The rear lift shaft of a shelf-carrying robot turns on a short pivot at each end, 600 a year in all. Measured inward from the frame wall's outer face, the wall is 8 mm of steel with a 20 mm bore. The shaft's PTFE-lined bush, also 20 mm, runs from 8.5 to 30. The shaft swings through 51 degrees at every lift and loads the pivot with up to 5 kN. The pivot goes in from outside once the shaft is in place, and must neither turn nor work out. A stop washer on the lift passes 12 mm outside the wall, so everything there, screw heads included, must stay below that. It runs dry and indoors.

A flanged pin answers both the late fitting and the holding: it is pushed in from outside and screwed to the wall. The flange is 48 mm across and 5 thick, with three 5.5 mm holes on a 36 mm circle. With M5 heads 5 mm high it stands 10 mm out, 2 clear of the passing washer.

The shank is 19.96 mm in diameter and 34 long, so it runs through the whole bush with 4 mm to spare. The load acts about 11 mm inside the wall: 5 kN x 11 mm on 780 mm³ is about 70 MPa.

The dry bush asks for a hard, ground surface, so I turn it from 16MnCr5, case-harden it and grind the shank. A relief 1.1 mm wide and 0.3 deep at the flange gives the wheel its run-out and lets the flange seat flat. The tip has a 1 mm chamfer.

The part in CadQuery (millimetres):

```python
"""Pivot pin."""

import cadquery as cq

PIN_D = 20
RUN = 0.04
LEAD = 0.5
PIVOT_FLANGE, PIVOT_T, PIVOT_L, PIVOT_PCD = 48, 5, 34, 36
RELIEF = (1.1, 0.3)  # width and depth of the run-out at a ground shoulder
CLEAR = {3: 3.4, 4: 4.5, 5: 5.5, 6: 6.6, 8: 9, 10: 11}

# (diameter, z) points
PIVOT_PROFILE = [
    (0, -PIVOT_L),
    (PIN_D - RUN - 2, -PIVOT_L),
    (PIN_D - RUN, -PIVOT_L + 1),
    (PIN_D - RUN, -RELIEF[0]),
    (PIN_D - 2 * RELIEF[1], -RELIEF[0]),
    (PIN_D - 2 * RELIEF[1], 0),
    (PIVOT_FLANGE, 0),
    (PIVOT_FLANGE, PIVOT_T - LEAD),
    (PIVOT_FLANGE - 2 * LEAD, PIVOT_T),
    (0, PIVOT_T),
]

result = (
    cq.Workplane("XZ")
    .polyline([(d / 2, z) for d, z in PIVOT_PROFILE])
    .close()
    .revolve(360, (0, 0, 0), (0, 1, 0))
    .faces(">Z")
    .workplane(origin=(0, 0, PIVOT_T))
    .polarArray(PIVOT_PCD / 2, 30, 360, 3)
    .hole(CLEAR[5])
)
```
